A self-feed drill unit of about 12 kg is held by its round barrel, 56 mm in diameter, in front of a machine column. This part joins the barrel to the column's milled pad. Take the barrel's axis and the middle of the grip as datum. The pad's face is 80 mm behind the axis and has M8 threads at ±48 mm across and ±38 mm along. A separate cap closes the front half: its face stops 1 mm short of the axis, and its 6.6 mm holes are at ±35 mm across and ±32 mm along. The barrel is free from 88 mm on the tool side to 72 mm on the other, where a motor begins. The axis is vertical, with the tool pointing down or up. Thrust is 990 N along it and torque 1.85 Nm, among chips and oil mist. The yearly need is four.

The barrel has to be gripped without slipping and stay parallel to the pad. I mill the clamp from 6061-T6: four pieces don't pay for a casting or an extrusion die, and the profile is the same along its whole length.

- The half bore is 56 mm. The clamp's face stops 1 mm behind the axis, so a 2 mm gap remains to the cap and the screws squeeze the barrel, not the joint.
- With the tool pointing up, thrust and weight add to about 1,110 N. At a friction of 0.15 on two sides, that needs 3.7 kN of clamping, or 925 N from each of four M6 screws. Their threads are 15 mm deep.
- A length of 104 mm fits the free barrel and leaves 20 mm to the motor.
- The foot is 112 mm wide and 16 mm thick. Thrust at 80 mm gives 79 Nm, about 520 N on each M8 screw over their 76 mm spacing.
- Between grip and foot the body narrows to 64 mm, which gives the foot screws room.

The model, in CadQuery:

```python
"""Drill clamp."""

import cadquery as cq

PITCH = {3: 0.5, 4: 0.7, 5: 0.8, 6: 1, 8: 1.25, 10: 1.5, 12: 1.75, 16: 2, 20: 2.5}
CLEAR = {3: 3.4, 4: 4.5, 5: 5.5, 6: 6.6, 8: 9, 10: 11, 12: 13.5}  # ISO 273 medium
WORK_Y = -275
RAIL_Y = -45
RUNNER = (66, 28, 42)
CARRIAGE_T = 12
CARRIAGE_BACK = RAIL_Y - RUNNER[1] - WORK_Y
CARRIAGE_FRONT = CARRIAGE_BACK - CARRIAGE_T
COLUMN = 100
COLUMN_FACE = CARRIAGE_FRONT - COLUMN
PAD_T = 10
CLAMP_LENGTH = 104
CLAMP_FOOT_HALF = 56
CLAMP_HALF = 42
CLAMP_GAP = 1
DRILL_FOOT_HOLES = tuple((x, z) for x in (-48, 48) for z in (-38, 38))
DRILL_CAP_HOLES = tuple((x, z) for x in (-35, 35) for z in (-32, 32))
BARREL_D = 56


def tapped(body, m, depth, at):
    """Blind threads from the body's workplane, drilled three pitches deeper."""
    pitch = PITCH[m]
    return body.pushPoints(at).hole(m, depth).pushPoints(at).hole(m - pitch, depth + 3 * pitch)


foot = COLUMN_FACE - PAD_T
side = [(CLAMP_HALF, CLAMP_GAP), (CLAMP_HALF, 22), (32, 34), (32, foot - 16), (CLAMP_FOOT_HALF, foot - 16), (CLAMP_FOOT_HALF, foot)]

body = (
    cq.Workplane("XY")
    .polyline([*side, *[(-x, y) for x, y in reversed(side)]])
    .close()
    .extrude(CLAMP_LENGTH / 2, both=True)
)
body = body.edges(cq.selectors.BoxSelector((-33, 33, -1), (33, 35, 1))).fillet(12)
body = body.edges(cq.selectors.BoxSelector((-33, foot - 17, -1), (33, foot - 15, 1))).fillet(8.5)
body = body.cut(cq.Workplane("XY").circle(BARREL_D / 2).extrude(CLAMP_LENGTH / 2, both=True))

body = (
    body.copyWorkplane(cq.Workplane("XZ", origin=(0, foot - 16, 0)))
    .pushPoints(DRILL_FOOT_HOLES)
    .hole(CLEAR[8], 16)
)
body = tapped(body.copyWorkplane(cq.Workplane("XZ", origin=(0, CLAMP_GAP, 0))), 6, 15, DRILL_CAP_HOLES)

result = body
```
